A catapult throws an 11 kg drone into the air by two steel hooks under its belly, with 1,200 N in all. This part spreads one hook's 600 N into the body. Take the front face of a plywood bulkhead and the underside of the equipment deck as datums: the hook's two M4 bolts lie 28 and 62 mm ahead of the bulkhead and 12 mm below the deck, and the pull acts forward, 28 mm below the bolts. The belly's inner face is about 28 mm below the deck at the bulkhead and about 4 mm below it at the next wall, 154 mm ahead. Production is 400 pieces a year.

600 N is little for the bolts but much for a thin plastic belly, so the load should leave through long glue lines. An upright plate that fills most of the space between belly and deck gives them: 134 mm along the deck, about as much along the belly, and the bulkhead behind. The deck edge alone would see 600 N / (134 x 6 mm), about 0.75 MPa of shear. The pull also acts 40 mm below that edge, which would add 600 N x 40 mm / (6 mm x (134 mm)² / 6), about 1.3 MPa of tension at its rear end. The belly and the bulkhead relieve it there, so those two glue lines matter as much as the deck's.

I choose 6 mm plywood, which bonds well and is light. If the bolts alone take the pull and its 28 mm lever, each carries about 580 N. On a 4 mm bolt in 6 mm of wood that is 24 MPa of bearing pressure, a figure to confirm with a pull test.

The plate is laser-cut. Char weakens a glue line, so the edges are sanded back to clean wood before bonding. Its lower edge follows the belly, its top is straight, and two 4.5 mm holes take the bolts.

The model, in CadQuery:

```python
"""Hook cheek. x runs forward and y up: the bulkhead's front face is at x = 400, and the deck's underside at y = 209. z = 0 is the middle of the plate's thickness."""

import math
import cadquery as cq

JOINT = 280
TIP = 1400
HALF_SPAN = 1600
BOND = 0.1
STRAIGHT = 800  # from here to the tip cap the panel is a straight taper
REFLEX = 0.9  # share of the chord at which the mean line dips under it
WING_ROWS = [
    (0, 612, -100, 231, 198, 114, 13),
    (70, 584, -91, 232, 198, 111, 13),
    (140, 531, -67, 234, 198, 104, 12),
    (210, 480, -35, 236, 199, 93, 10),
    (JOINT, 440, 0, 237, 200, 79, 9),
    (380, 401, 37, 237, 204, 59, 7),
    (480, 371, 57, 235, 209, 44, 6),
    (620, 330, 62, 229, 212, 31, 4),
    (STRAIGHT, 276, 40, 219, 211, 24, 3),
    (TIP, 96, -72, 184, 192, 15, 1),
    (1520, 55, -94, 177, 187, 12, 1),
    (1575, 14, -104, 175, 184, 8, 0),
    (HALF_SPAN, -30, -108, 177, 182, 4, 0),
]
SPANS, *COLUMNS = zip(*WING_ROWS)
PLY = 3
THICK_PLY = 6
NOSE = 560
FRONT_WALL_Y = 398.5
FORE_BAY = FRONT_WALL_Y + PLY / 2
FIREWALL_BACK = NOSE - THICK_PLY
DECK_Z = 212
HOOK_X = 82
HOOK_Y = 445
HOOK_T = 3
HOOK_BOLTS, HOOK_CHEEK_X = [(HOOK_Y + side * 17, 197) for side in (-1, 1)], HOOK_X - (HOOK_T + THICK_PLY) / 2
M4_HOLE = 4.5


def slopes(column):
    """Slopes of a spline through one column of the rows: level on the centreline, straight along the elevon."""
    gaps = [b - a for a, b in zip(SPANS, SPANS[1:])]
    rates = [(b - a) / gap for a, b, gap in zip(column, column[1:], gaps)]
    out, straight = [0, *rates[1:], 1.3 * rates[-1]], SPANS.index(STRAIGHT)
    out[straight + 1] = rates[straight]
    for k in [k for k in range(1, len(gaps)) if k - straight not in (0, 1)] * 30:
        out[k] = (gaps[k] * (3 * rates[k - 1] - out[k - 1]) + gaps[k - 1] * (3 * rates[k] - out[k + 1])) / (2 * (gaps[k - 1] + gaps[k]))
    return out


SLOPES = [slopes(column) for column in COLUMNS]


def station(x):
    """The row at any x."""
    k = min(sum(span <= abs(x) for span in SPANS), len(SPANS) - 1) - 1
    gap = SPANS[k + 1] - SPANS[k]
    t = (abs(x) - SPANS[k]) / gap
    return [c[k] + t * t * (3 - 2 * t) * (c[k + 1] - c[k]) + gap * t * (1 - t) * ((1 - t) * m[k] - t * m[k + 1]) for c, m in zip(COLUMNS, SLOPES)]


def half_thickness(s):
    """The NACA four-digit form at the share s of the chord, for a thickness of 1."""
    return 5 * (0.2969 * math.sqrt(s) - 0.126 * s - 0.3516 * s**2 + 0.2843 * s**3 - 0.1036 * s**4)


def foil(x, u):
    """A point of the skins' inner face; u is 0 at the leading edge, and 1 or -1 at the trailing edge above or below."""
    y0, y1, z0, z1, thick, camber = station(x)
    s = u * u
    mean = camber * 7 * s * (1 - s) * (1 - s / REFLEX)
    return y0 + (y1 - y0) * s, z0 + (z1 - z0) * s + mean + math.copysign(thick * half_thickness(s), u)


def skin_point(x, u, lift=0.0):
    """The same point, lifted outward square to the skin and kept in its section; the trailing edge is trimmed upright."""
    (y, z), (yu, zu), (yv, zv), (yx, zx) = foil(x, u), foil(x, min(u + 1e-5, 1)), foil(x, max(u - 1e-5, -1)), foil(x + 0.01, u)
    run = math.hypot(yu - yv, zu - zv)
    ny, nz = (zu - zv) / run, (yv - yu) / run
    lift *= math.hypot(1, ((yx - y) * ny + (zx - z) * nz) / 0.01)
    return x, y + lift * ny * (1 - u**6), z + lift * nz


def share(x, y, side, lift=0.0):
    """The u of the place above (side 1) or below (side -1) a point of the plan."""
    low, high = 0.0, 1.0
    for _ in range(26):
        mid = (low + high) / 2
        low, high = (mid, high) if skin_point(x, side * mid, lift)[1] > y else (low, mid)
    return side * low


def height(x, y, side, lift=0.0):
    return skin_point(x, share(x, y, side, lift), lift)[2]


def steps(first, last, count):
    return [first + (last - first) * k / count for k in range(count + 1)]


def inside(places, side, lift=-BOND):
    """How far a square-cut edge over these places of the plan may reach toward a skin."""
    return side * min(side * height(x, y, side, lift) for x, y in places)


def plate_outline(marks, places):
    """The outline of an upright plate between the skins; places(mark) gives both faces of the plate at a mark along it."""
    upper, lower = ([(m, inside(places(m), side)) for m in marks] for side in (1, -1))
    return (
        cq.Workplane("XY")
        .moveTo(*lower[0])
        .spline(lower[1:], includeCurrent=True)
        .lineTo(*upper[-1])
        .spline(upper[-2::-1], includeCurrent=True)
        .close()
    )


def rib_outline(x, thick, back, front):
    faces = (x - thick / 2, x + thick / 2)
    nose = min(station(f)[0] for f in faces)
    marks = [nose - r * r for r in steps(math.sqrt(nose - back), math.sqrt(nose - front), 24)]
    return plate_outline(marks, lambda y: [(f, y) for f in faces])


SKY = 400

above_deck = cq.Workplane("XY", origin=(FORE_BAY, DECK_Z - PLY, 0)).box(2 * SKY, SKY, SKY, centered=(True, False, True))

cheek = (
    rib_outline(HOOK_CHEEK_X, THICK_PLY, FORE_BAY, FIREWALL_BACK - 20)
    .extrude(THICK_PLY / 2, both=True)
    .cut(above_deck)
    .faces(">Z")
    .workplane(origin=(0, 0, 0))
    .pushPoints(HOOK_BOLTS)
    .hole(M4_HOLE)
)

result = cheek
```
